The piston rod of a robot's balancing cylinder pulls on the arm through an eye. Zero is the axis of the pivot pin.
- Rod: 30 mm across, shoulder 75 mm from the pin's axis, then an M24 end, 34 mm long with its relief.
- Pin: 45 mm, in two needle bearings 55 mm outside and 20 long. They lie 5 to 25 mm either side of the middle, with 4 mm seals outside them, up to 30 mm.
- The arm's fork is 67 mm wide inside.
- The bearings need fresh grease from outside, fed in between them.
- Pull: 27 kN at rest, 40 kN in fast moves, always in the same direction.
- 450 a year.

Bearings and seals reach 30 mm each side of the middle, so the eye is 62 mm wide, which leaves 5 mm of play in the fork. I mill it from S355 flat bar: a disc 84 mm across with a 48 mm neck, joined by 14 mm radii.

The bore is 0.06 mm under 55, so the needle bearings are pressed in. The metal beside it is 14.5 mm thick, and 40 kN on 2 × 14.5 × 62 mm², less the 6 mm grease hole, makes 23 MPa. A lighter eye would do, but the neck has to surround an M24 thread anyway.

The thread runs through into the bore, so it can be tapped without a blind end. The rod's tip stops 41 mm from the axis, well short of the bearings at 27.5. An M6 hole for a nipple at the side leads grease into the gap between the two bearings.

CAD program (CadQuery, mm):

```python
"""Rod eye."""

import cadquery as cq

TIGHT = 0.03
ROD_EYE_D = 84
ROD_EYE_WIDE = 62
EYE_BORE = 55
ROD_EYE_NECK = 75
NECK_WIDE = 48
BORE_D = EYE_BORE - 2 * TIGHT
BORE_LEAD = 1

# A disc with a neck
neck = (
    cq.Workplane("YZ")
    .center(0, -ROD_EYE_NECK / 2)
    .rect(NECK_WIDE, ROD_EYE_NECK)
    .extrude(ROD_EYE_WIDE / 2, both=True)
)
eye = (
    cq.Workplane("YZ")
    .circle(ROD_EYE_D / 2)
    .extrude(ROD_EYE_WIDE / 2, both=True)
    .union(neck)
)

# The two corners where the neck meets the disc
corner_z = -((ROD_EYE_D / 2) ** 2 - (NECK_WIDE / 2) ** 2) ** 0.5
eye = eye.edges(
    cq.selectors.BoxSelector(
        (-1, -NECK_WIDE / 2 - 1, corner_z - 1),
        (1, NECK_WIDE / 2 + 1, corner_z + 1),
    )
).fillet(14)

# Bearing bore, with a lead on the +X side
eye = (
    eye.faces(">X")
    .workplane(origin=(0, 0, 0))
    .cskHole(BORE_D, BORE_D + 2 * BORE_LEAD, 90)
)

# Rod thread
eye = eye.faces("<Z").workplane(origin=(0, 0, 0)).hole(24, ROD_EYE_NECK - 22)

# From a nipple to the room between an eye's two bearings.
nipple = cq.Workplane("XZ", origin=(0, -ROD_EYE_D / 2, 0))
grease_way = nipple.circle(5 / 2).extrude(-(ROD_EYE_D / 2 - EYE_BORE / 2 + 1))
grease_nipple = nipple.circle(6 / 2).extrude(-8)

result = eye.cut(grease_way).cut(grease_nipple)
```
